A buoy's mast is bolted to the lid of its sealed battery room. Design the threaded anchorage in the lid for one of the eight M10 mast bolts; no water may get through it.

The lid is 316 stainless, 7.9 mm thick, with 18.2 mm holes at 170 mm radius. The mast's foot lies flat on top, on a 1.5 mm isolating sheet, and the bolt reaches 16.6 mm below the lid's top face. As the lid goes on, everything under it has to pass through a round opening of 188 mm radius. The mast and its equipment weigh about 19 kg, and rock with the buoy for years. That makes 160 pieces a year.

A thread right through the lid would leak, and 7.9 mm is too short for the bolt's 16.6 mm. So the lid gets a blind boss, turned from 316 bar and welded in from below.

An 18 mm spigot fills the lid's thickness and ends flush with the top, so the mast's foot can lie flat. Below it the body widens to 24 mm. Its shoulder bears on the lid's underside, so the bolt pulls the boss against the plate and not just on its weld. The body reaches 182 mm radius and clears the opening by 6 mm.

The M10 thread is 19.5 mm deep, which leaves about 3 mm beyond the bolt's end. Drilling stops at 22 mm, over a floor of 5.9 mm. The thread is cut after welding, so heat can't distort it.

The model, in build123d:

```python
"""Lid boss."""

from build123d import *

T8 = 7.94
BOSS_D, BOSS_H, BOSS_SPIGOT, BOSS_THREAD, BOSS_DRILLED = 24, 20, 18, 19.5, 22


def half_section(*points):
    """A sketch of (radius, height) corners, to be revolved about Z."""
    with BuildSketch(Plane.XZ) as section:
        with BuildLine():
            Polyline(*points, close=True)
        make_face()
    return section.sketch


r, spigot = BOSS_D / 2, BOSS_SPIGOT / 2
with BuildPart() as boss:
    revolve(half_section((0, 0), (spigot - 0.5, 0), (spigot, -0.5), (spigot, -T8), (r, -T8), (r, -T8 - BOSS_H), (0, -T8 - BOSS_H)))
    Hole(5, BOSS_THREAD)
    Hole(4.25, BOSS_DRILLED)

result = boss.part
```
